- Job: tie together the two legs of a crop-spraying drone's landing skid, and carry a folding spray boom at mid-length.
- Datum: the middle of the brace, whose axis is level.
- Legs: 16 mm round aluminium tube, welded on. Their axes cross the brace's axis 225.2 mm either side of the datum, at 51 degrees to it, converging upward. The plane of the legs leans 10 degrees from vertical.
- Boom fork: a split clamp, 24 mm wide, that grips a 14 mm round at the datum. A 5 mm dowel passes level through the middle, square to the axis.
- Load: the boom twists the brace with 0.7 N m at rest, taken as 2 N m in a hard landing.
- The welded frame gets about 60 µm of powder coat and lives in pesticide mist and mud.
- 800 a year.

The clamp fixes the outside at 14 mm, so wall and material are what I choose. I take 6061-T6 tube with a 1.5 mm wall: it welds to the aluminium legs and can be coated with them.

Both ends are notched to 16.1 mm at the legs' true angle, which gives the weld a close, even joint with 0.1 mm of play. The notches also set the leg spacing in the jig.

Clamp friction alone could let the boom turn the fork, so the dowel takes the twist. At 2 N m each wall sees about 2 / 0.0125 = 160 N, or 21 MPa of bearing pressure on 5 x 1.5 mm. Its hole is 5.2 mm, because coating takes about 0.12 mm off the diameter. The same hole vents the tube during welding, so I drill no other.

The part in build123d (millimetres):

```python
"""Lower brace."""

import math
from build123d import *

SKID_D = 16
BRACE_D = 14
BRACE_WALL = 1.5
COPE_PLAY = 0.1
LEG_X, LEG_Y, LEG_RAKE, SPLAY, ARCH_ANGLE = 58, 138, 39, 10, 6
SKID_BEND = 50
SKID_CORNER = 322
WRAP_T = 0.5
WELD_VENT = 3
LOWER_Z = 114
BRACE_HOLE = 5.2


def sin(angle):
    return math.sin(math.radians(angle))


def cos(angle):
    return math.cos(math.radians(angle))


def tan(angle):
    return math.tan(math.radians(angle))


HALF_CORNER = (90 - LEG_RAKE - ARCH_ANGLE) / 2
CORNER_DROP = (SKID_CORNER - LEG_X) / tan(LEG_RAKE)
KNEE_Z = SKID_D / 2 + WRAP_T + (CORNER_DROP + SKID_BEND - SKID_BEND * sin(HALF_CORNER + ARCH_ANGLE) / sin(HALF_CORNER)) * cos(SPLAY)
X, Y, Z = Vector(1, 0, 0), Vector(0, 1, 0), Vector(0, 0, 1)
ON_BASE = (Align.CENTER, Align.CENTER, Align.MIN)


def boss(at, along, diameter, length, mode=Mode.ADD):
    with Locations(Plane(at, z_dir=along)):
        Cylinder(diameter / 2, length, align=ON_BASE, mode=mode)


def hole(at, along, diameter, depth):
    boss(at, along, diameter, depth, Mode.SUBTRACT)


def on_leg(z, end=1, side=-1):
    """The centre of a raked leg at that height."""
    drop = (KNEE_Z - z) / cos(SPLAY)
    return Vector(end * (LEG_X + drop * tan(LEG_RAKE)), side * (LEG_Y + drop * sin(SPLAY)), z)


def leg_way(end, side):
    return (on_leg(KNEE_Z, end, side) - on_leg(0, end, side)).normalized()


def brace_copes(z):
    return [(X * on_leg(z, end).X, leg_way(end, -1)) for end in (-1, 1)]


def coped_tube(copes, diameter=BRACE_D, onto=SKID_D, vented=True):
    """A tube between two others, notched to each, with a vent for welding."""
    (start, _), (end, _) = copes
    way = (end - start).normalized()
    with BuildPart() as tube:
        with BuildSketch(Plane(start, z_dir=way)):
            Circle(diameter / 2)
            Circle(diameter / 2 - BRACE_WALL, mode=Mode.SUBTRACT)
        extrude(amount=(end - start).length)
        for at, along in copes:
            hole(at - along * 30, along, onto + COPE_PLAY, 60)
        if vented:
            hole((0, 0, 0), -Z, WELD_VENT, diameter)
    return tube.part


with BuildPart() as brace:
    add(coped_tube(brace_copes(LOWER_Z), vented=False))
    hole((0, -BRACE_D / 2, 0), Y, BRACE_HOLE, BRACE_D)

result = brace.part
```
